- Carries one pole's moving contact and 250 A. Datum: its 4 mm pivot pin, with the arm at rest in its carrier; forward is toward the contact (mm).
- Contact block 5 wide, 8 long, 2 thick, brazed underneath. Its seat is centred 30.3 forward and 5.8 up, and slopes down 1.5 degrees toward the front.
- A coil spring, 8.2 outside, pushes up 10 behind the pin, against a face 0.5 below the axis: 62 N closed, 127 N with the arm blown open.
- Rest stop: a ledge 5.5 below the axis, 2.6 to 5.6 forward.
- Two 25 mm² braids, 5 high, are brazed on, one to each side; their ends are centred 24.7 behind and 2.2 up, and they run back from there.
- The carrier's slot is 5.2 wide at its narrowest. The arm turns up to 19 degrees in it.
- 300,000 a year.

Current matters more than strength here, so the arm is pure copper. A flat blank from 5 strip fits the 5.2 slot and needs no bend; the die gives the whole outline and the 4.1 pivot hole.

The tail is 9.5 high: 250 / 47.5 = 5.3 A/mm². At the pivot the arm deepens to 14.5, so the hole still leaves 10.4 x 5 = 52 mm², more than the tail. The same deep part forms the heel that rests on the ledge. The thinnest place, about 7.8 high at the contact's rear edge, runs at 6.4 A/mm², which is acceptable over so short a length.

The tail's straight underside takes the spring, and its flat sides take the braids. The contact's seat is cut at the 1.5 degree slope, so the block itself can stay a plain one.

CAD program (build123d, mm):

```python
"""Moving arm."""

from build123d import *

FOLD_TOP = 20.5
TIP_Y = 34
TIP_T = 2
ARM_T, ARM_TOP, ARM_SEAT, ARM_HEEL, ARM_TAIL = 5, 9, -0.5, -5.5, -29  # from the arm's pin
BAR = Vector(-11, 20)
CRANK = Vector(15, -1)
SHUT = 4
WIPE = 5.5
PIN_D = 4


def turned(point, angle):
    return point.rotate(Axis.Z, angle)


ARM_PIN_ON = BAR + turned(CRANK, -SHUT)
ARM_TIP = Vector(TIP_Y, FOLD_TOP + 2 * TIP_T) - ARM_PIN_ON
DROOP = WIPE - SHUT  # of the arm's nose, so that the closed tips lie flat
CUT = Mode.SUBTRACT

nose = [turned(ARM_TIP + Vector(corner), -DROOP) for corner in ((-8, 0), (6.5, 0), (6.5, 6), (-11, 9))]
with BuildPart() as arm:
    with BuildSketch(Plane.YZ) as side:
        Polygon((ARM_TAIL, ARM_SEAT), (-4.8, ARM_SEAT), (-4.2, ARM_HEEL), (7.5, ARM_HEEL), *nose, (8, ARM_TOP), (ARM_TAIL, ARM_TOP),
                align=None)
        fillet(side.vertices().sort_by_distance((0, 0))[0], 1.3)  # beside the contact spring
        fillet([v for v in side.vertices() if Vector(v).length > 6.5], 2.5)
        Circle(PIN_D / 2 + 0.05, mode=CUT)
    extrude(amount=ARM_T / 2, both=True)

result = arm.part
```
